A tunnel sprayer's lance swings ±60° about this upright pivot, which is fixed to the plate under the lance and turns in the arm below. The arm's housing is 300 mm long and has at each end a 100 mm bronze bush with a flange 8 mm thick and 138 mm across, the upper bore having an 8 mm chamfer; the plate's underside lies 32 mm above the housing, and it is 25 mm thick with a 100 mm hole and another flat plate bolted on top, while a cap under the lower bush takes three M12 screws on a 60 mm circle. The lance tilts the pivot with 13.5 kNm, and the swing cylinder pushes sideways with up to 157 kN, 19 mm below the housing's top; 60 a year.

The worst section is just above the upper bush. The cylinder acts 27 mm below it, so the moment there is 13.5 + 157 x 0.027 = 18 kNm. On 100 mm diameter that is about 180 MPa, and the cylinder's share of it reverses as it pushes or pulls. I therefore turn the pin from 42CrMo4 and give the shoulder an 8 mm fillet, which the bush's chamfer clears.

The shoulder is 160 mm wide and 24 mm thick. It fills the space between bush flange and plate, carries the lance's weight on the flange and offers a long weld seam round its rim. Above it a 17 mm spigot centres the pin in the plate. It ends 8 mm below the top, so a weld in the hole stays clear of the plate bolted over it. This steel must be preheated for welding.

The running length is 316.5 mm against 316 mm over both flanges. The cap can thus be tightened hard on the pin's end and still leave 0.5 mm of play.

The part in CadQuery (millimetres):

```python
"""Kingpin, upright along z; the arm's housing reaches from z = 100 to z = 400."""

import cadquery as cq

ARM_T = 10
ARM_TOP = 310
KING_D = 100
KING_FILLET = 8
KING_HUB_D = 160
KING_ZS = (100, 400)
KING_CIRCLE = 60
SWING_BASE_EYE = 70
SWING_LUG_T = 15
SWING_SEAT_T = 25
SWING_GAP = SWING_BASE_EYE + 2
SWING_Z = ARM_TOP + ARM_T + SWING_SEAT_T + SWING_GAP / 2
CRADLE_Z = SWING_Z + SWING_GAP / 2 + SWING_LUG_T
CRADLE_T = 25
PIN_PLAY = 0.06
KING_FLANGE_T = 8

KING_END = KING_ZS[0] - KING_FLANGE_T - 0.5


def kingpin_blank():
    run, hub, thrust, top = (KING_D - PIN_PLAY) / 2, KING_HUB_D / 2, KING_ZS[1] + KING_FLANGE_T, CRADLE_Z + CRADLE_T - 8
    return (
        cq.Workplane("XZ")
        .moveTo(0, KING_END)
        .lineTo(run - 2, KING_END)
        .lineTo(run, KING_END + 2)
        .lineTo(run, thrust - KING_FILLET)
        .tangentArcPoint((KING_FILLET, KING_FILLET), relative=True)
        .lineTo(hub, thrust)
        .lineTo(hub, CRADLE_Z)
        .lineTo(KING_D / 2, CRADLE_Z)
        .lineTo(KING_D / 2, top)
        .lineTo(0, top)
        .close()
        .revolve(360, (0, 0), (0, 1))
    )


holes = (
    cq.Workplane("XY", origin=(0, 0, KING_END))
    .polarArray(KING_CIRCLE / 2, 60, 360, 3)
    .circle(12 / 2)
    .extrude(32)
)
pin = kingpin_blank().cut(holes)

result = pin
```
